This cover closes the front end of a laboratory robot's base. It is wiped daily and takes knocks from feet, but carries no load. 50 a year.

Datum: robot's centre on the floor, x toward this end, z up.

- Top plate under it: upper face z = 197, M4 threads at x 273.5, y ±105.
- Over the cover's top stands the cabinet's skirt: outer face x 281.5, from z = 202.5 up. The cabinet's end cap closes the space above it.
- Side covers meet it at x = 266 and, round each wheel, on a radius of 80 about the wheel axis; their arch faces stand near y ±237.
- Wheels: axis x 270, z 76; 152 mm across, from y ±170 to ±230.
- Bumper rail below: top at z = 53; the bumper reaches x = 403.
- A scanner's separate lid fills the corner beyond x 266, y 152, above z 186. The cover must slide out past the scanner.
- Through it pass two sonar holders with 21.6 mm spigots (y ±82, z 168), two lamp leads (y ±125, z 121) and two 12 mm charging pillars (y ±32, z 95). Each pillar has a 36 × 50 mm contact screwed to its outer end.

A wide, thin, rounded shell at 50 a year suits vacuum forming: one form, ABS sheet, then routing and paint.

The 3 mm wall is what must be left after forming. Two covers formed back to back stand on about 0.10 m² and have about 0.25 m² of skin. With a 50 mm margin, another 0.08 m², the sheet stretches 0.33 / 0.18 = 1.8 times, so 3 mm sheet would leave only 1.6 mm on average. It starts at 6 mm, in a hollow form that keeps the outside true. The wall will not be even: the first piece is measured at the ledge, the corners and the arch rims, and a ledge that comes out thinner is packed up to 3 mm.

The shape has to leave the form. The upper wall leans out by 16.6°, the lower by 1.5°, and the arches blend into the wall with a 12 mm radius. A ledge on top lies on the plate and takes the two screws. Their holes are 5.5 mm for M4, so the cover can be shifted until the seams are even.

The cover carries the outer rims of both wheel arches and stops at a radius of 80.3 mm, which leaves a 0.6 mm seam to the side covers. The lower edge ends 0.5 mm above the bumper rail.

The scanner's corner is cut away, so with the lid off the cover clears the scanner. Two more things come off first: the cabinet's end cap, to reach the two screws from above, and the two contacts, which are wider than the pillars' holes. Then the cover slides straight out. The pillars get 16 mm holes, 2 mm clear all round, so a push on the contacts never reaches the shell. Sonar holes are 22 mm, square to the leaning wall.

The part in CadQuery (millimetres):

```python
"""Front base cover."""

import math
import cadquery as cq

WALL, SEAM, COVER_HOLE = 3, 0.6, 5.5  # formed covers, the gap between two of them, and their M4 screws' holes
AXLE_X = 270
WHEEL_R = 76
RIM_Z = 53
BASE_CORNERS = (318, 178)
BASE_TOP = 200
BASE_SEAM_X = 266
BASE_PROFILE = [(27, BASE_TOP, 8), (48.5, 128, 150), (51, 32)]  # out from the corner centres, height, radius
BASE_LEAN = math.atan2(48.5 - 27, BASE_TOP - 128)
ARCH_PROFILE, ARCH_LEAN, ARCH_DRAFT, ARCH_SEAM, ARCH_CUT = [(86, 237, 6), (96, 216, 10), (96, 150)], 1.5, 3, 80, 12
ARCH_BLEND = 12  # where an arch grows out of the wall
LIDAR_AT = (-306, -185)
LID_Y, LID_Z = 152, 186  # the seams of the lid round a lidar
POD_PROFILE, POD_STRETCH = [(36, BASE_TOP, 5), (38, 150)], (16, 24)
SONAR_Z = 168
SONAR_Y = 82
SONAR_HOLE = 22
LAMP_Y = 125
LAMP_Z = 121
LAMP_X = 370
DOCK_Z = 103
CONTACT_Y = 32
PILLAR = (12, 9)


def both(v):
    return (-v, v)


def block(xs, ys, zs):
    size = [b - a for a, b in (xs, ys, zs)]
    return cq.Workplane("XY").box(*size, centered=False).translate((xs[0], ys[0], zs[0]))


def skin(profile, inset):
    """A cover's section in XZ from the axis out, less inset all over its outside."""
    floor = profile[-1][1]
    rim = [cq.Vector(0, profile[0][1]), *(cq.Vector(*p[:2]) for p in profile)]
    normals = [cq.Vector((b - a).y, -(b - a).x).normalized() for a, b in zip(rim, rim[1:])]
    moved = [
        p + (m + n) * (inset / (1 + m.dot(n)))
        for p, m, n in zip(rim, normals[:1] + normals, normals + normals[-1:])
    ]
    slope = moved[-1] - moved[-2]
    last = moved[-1] + slope * ((floor - moved[-1].y) / slope.y)
    points = [(p.x, p.y) for p in [*moved[:-1], last]] + [(0, floor)]
    section = cq.Sketch().polygon(points + points[:1])
    for (x, y), (_, _, r) in zip(points[1:], profile[:-1]):
        section = section.reset().vertices(cq.selectors.NearestToPointSelector((x, y, 0))).fillet(r - inset)
    return cq.Workplane("XZ").placeSketch(section.reset())


def pillow(profile, inset, a, b):
    """A section in XZ swept round the rectangle with corners at ±a, ±b."""
    section = skin(profile, inset)
    body = block(both(a), both(b), (profile[-1][1], profile[0][1] - inset))
    for turn, (u, v) in enumerate([(a, b), (b, a)] * 2):
        for piece in (section.revolve(90, (0, 0, 0), (0, 1, 0)), section.extrude(2 * v)):
            body = body.union(piece.translate((u, v, 0)).rotate((0, 0, 0), (0, 0, 1), 90 * turn))
    return body


def wheel_arch(inset):
    """The arch over the front wheel at -y."""
    top, foot = ARCH_PROFILE[0][1], ARCH_PROFILE[-1][1]
    section = skin(ARCH_PROFILE, inset)
    draft = math.radians(ARCH_DRAFT)
    legs = [(s * 60 * math.sin(draft), -60 * math.cos(draft)) for s in (1, -1)]
    # about the wheel's axis, y up
    bulge = (
        section.revolve(180 - 2 * ARCH_DRAFT, (0, 0, 0), (0, 1, 0))
        .rotate((0, 0, 0), (0, 0, 1), ARCH_DRAFT)
        .union(section.extrude(60).rotate((0, 0, 0), (0, 0, 1), ARCH_DRAFT))
        .union(section.extrude(-60).rotate((0, 0, 0), (0, 0, 1), 180 - ARCH_DRAFT))
        .union(
            cq.Workplane("XY", origin=(0, 0, foot))
            .polyline([(0, 0), *legs]).close()
            .extrude(top - inset - foot)
        )
    )
    return (
        bulge.translate((0, 0, -top))
        .rotate((0, 0, 0), (1, 0, 0), 90 - ARCH_LEAN)
        .translate((AXLE_X, -top, WHEEL_R))
    )


def base_body(inset):
    """The base with its front arches and front lidar pod, of which the cover is a part."""
    floor = BASE_PROFILE[-1][1]
    wall = pillow(BASE_PROFILE, inset, *BASE_CORNERS)
    arch = wheel_arch(inset)
    arches = [arch, arch.rotate((AXLE_X, 0, 0), (AXLE_X, 0, 1), 180)]

    def lies_on(edge, part):
        middle = edge.positionAt(0.5)
        return (
            middle.z > floor + 1
            and part.shells().val().distance(cq.Vertex.makeVertex(*middle.toTuple())) < 0.001
        )

    body = wall.union(arches[0]).union(arches[1])
    body = body.intersect(block(both(400), both(300), (floor, BASE_TOP + 1)))
    body = (
        body.edges()
        .filter(lambda e: lies_on(e, wall) and any(lies_on(e, a) for a in arches))
        .fillet(ARCH_BLEND + inset)
    )
    pod = pillow(POD_PROFILE, inset, *(s / 2 for s in POD_STRETCH))
    x, y = (-(at + s / 2) for at, s in zip(LIDAR_AT, POD_STRETCH))
    return body.union(pod.translate((x, y, 0)))


def wall_out(z):
    """How far the leaning wall stands out from the corner centres."""
    return BASE_PROFILE[0][0] + (BASE_TOP - z) * math.tan(BASE_LEAN)


def side_cut(gap):
    """What belongs to the side cover, which carries the flat faces of the arches."""
    x, r = BASE_SEAM_X + gap, ARCH_SEAM + gap
    plane = cq.Workplane("XZ", origin=(0, -(ARCH_PROFILE[0][1] - ARCH_CUT), 0))
    return (
        plane.rect(2 * x, 2 * BASE_TOP + 40).extrude(2 * ARCH_CUT)
        .union(plane.center(AXLE_X, 0).slot2D(2 * (WHEEL_R + r), 2 * r, 90).extrude(2 * ARCH_CUT))
        .edges("|Y")
        .filter(lambda e: WHEEL_R + r / 2 < e.Center().z < BASE_TOP)
        .fillet(10 - gap)
    )


# the wall between the base and its inside
cover = (
    base_body(0)
    .intersect(block((BASE_SEAM_X + SEAM / 2, 390), both(260), (RIM_Z + 0.5, BASE_TOP + 1)))
    .cut(base_body(WALL))
)

side = side_cut(SEAM / 2)
cover = cover.cut(side).cut(side.mirror("XZ"))

# with the lid off, the cover slides out past the lidar
cover = cover.cut(
    block((BASE_SEAM_X - SEAM / 2, 370), (LID_Y - SEAM / 2, 240), (LID_Z - SEAM / 2, BASE_TOP + 1))
)

end_screws = (
    cq.Workplane("XY", origin=(BASE_SEAM_X + 7.5, 0, BASE_TOP))
    .pushPoints([(0, y) for y in both(105)])
    .circle(COVER_HOLE / 2)
    .extrude(WALL + 1, both=True)
)
sonars = (
    cq.Workplane(
        cq.Plane(
            origin=(BASE_CORNERS[0] + wall_out(SONAR_Z), 0, SONAR_Z),
            xDir=(0, 1, 0),
            normal=(math.cos(BASE_LEAN), 0, math.sin(BASE_LEAN)),
        )
    )
    .pushPoints([(y, 0) for y in both(SONAR_Y)])
    .circle(SONAR_HOLE / 2)
    .extrude(WALL + 1, both=True)
)
lamps = (
    cq.Workplane("YZ", origin=(LAMP_X - 2, 0, LAMP_Z))
    .pushPoints([(y, 0) for y in both(LAMP_Y)])
    .circle(6 / 2)
    .extrude(-(WALL + 5))
)
contacts = (
    cq.Workplane("YZ", origin=(BASE_CORNERS[0] + 51, 0, DOCK_Z - 8))
    .pushPoints([(y, 0) for y in both(CONTACT_Y)])
    .circle((PILLAR[0] + 4) / 2)
    .extrude(-(WALL + 5))
)

result = cover.cut(end_screws).cut(sonars).cut(lamps).cut(contacts)
```
